The pump motor of a pipetting head stands on a plate that bridges the head's two side plates. Ninety-six pistons below are centred by their own seals, and the drive has to follow them, not force them.

Datum: the pump's axis.

- Side plates: inner faces 124 mm apart, 6 mm thick, each held by two M5 x 16 countersunk screws at y ±38. Front and back covers: inner faces at y ±45, 4 mm thick, each held by two M3 x 10 screws at x ±18. All these screws sit 6 mm above the plate's underside.
- Motor on top: pilot 38.1 x 1.6 mm, four M4 screws on a 47.14 mm square, 10 mm ball screw pointing down.
- Two ball bushes for guide rods at x ±45: body 19 mm, inserted from above, flange 25 x 40 mm, M4 screws at y ±14.5. Bushes and motor must be able to shift slightly before they are tightened.
- The ball nut, 18 mm across, ends its upward travel against the underside.
- Load: ejecting tips pushes the motor up with as much as 2,500 N; the nut can strike its stop with the same force.
- Yearly need: 200 plates.

I use a milled plate of 6061-T6, 124 x 90 x 12 mm, anodised.

All openings are wider than what they hold. The bush holes are 19.6 mm, which leaves 0.3 mm round each bush, and the motor's recess is 38.5 mm, which leaves 0.2 mm. At assembly the seals centre the pistons first; then bushes and motor are tightened where they stand. Close fits would push the pistons sideways against their seals.

The hole for the ball screw is only 11 mm. The 18 mm nut therefore lands on a ring of 159 mm², at 2,500 / 159 = 16 MPa.

Ejecting pulls at the four motor screws, 625 N each. The plate then bends with 1,250 x 38.4 = 48 N·m. At the middle, taken as 10 mm thick because of the recess, that gives 48,000 / (79 x 10² / 6) = 36 MPa.

Threads for motor and bushes go right through; those for side plates and covers are in the edges.

CAD program (CadQuery, mm):

```python
"""Top plate."""

import cadquery as cq

PLATE = 12
PUMP_MOTOR_PILOT, PUMP_MOTOR_HOLES = 38.1, 47.14
HEAD_W = 124
HEAD_D = 90
CHEEK_T = 6
HEAD_SHEET = 4
ROD_PITCH = 90
BUSH_D = 19
BUSH_HOLES = 29
BUSH_FLOAT = 0.6
PITCH = {3: 0.5, 5: 0.8}


def tap_depth(d, length):
    """Tapped holes, 1.5 pitches deeper than the screws reach."""
    return length + 1.5 * PITCH[d]


cheek_screws = (
    cq.Workplane("YZ", origin=(HEAD_W / 2 + CHEEK_T, 0, PLATE / 2))
    .pushPoints([(-38, 0), (38, 0)])
    .circle(5 / 2)
    .extrude(-tap_depth(5, 16))
)
head_front_screws = (
    cq.Workplane("XZ", origin=(0, -HEAD_D / 2 - HEAD_SHEET, PLATE / 2))
    .pushPoints([(-18, 0), (18, 0)])
    .circle(3 / 2)
    .extrude(-tap_depth(3, 10))
)
head_back_screws = head_front_screws.rotate((0, 0, 0), (0, 0, 1), 180)

plate = (
    cq.Workplane("XY")
    .box(HEAD_W, HEAD_D, PLATE, centered=(True, True, False))
    .faces(">Z")
    .workplane(origin=(0, 0, 0))
    .cboreHole(11, PUMP_MOTOR_PILOT + 0.4, 2)
    .pushPoints([(-ROD_PITCH / 2, 0), (ROD_PITCH / 2, 0)])
    .hole(BUSH_D + BUSH_FLOAT)
    .rarray(PUMP_MOTOR_HOLES, PUMP_MOTOR_HOLES, 2, 2)
    .hole(4)
    .rarray(ROD_PITCH, BUSH_HOLES, 2, 2)
    .hole(4)
    .cut(cheek_screws)
    .cut(cheek_screws.rotate((0, 0, 0), (0, 0, 1), 180))
    .cut(head_front_screws)
    .cut(head_back_screws)
)

result = plate
```
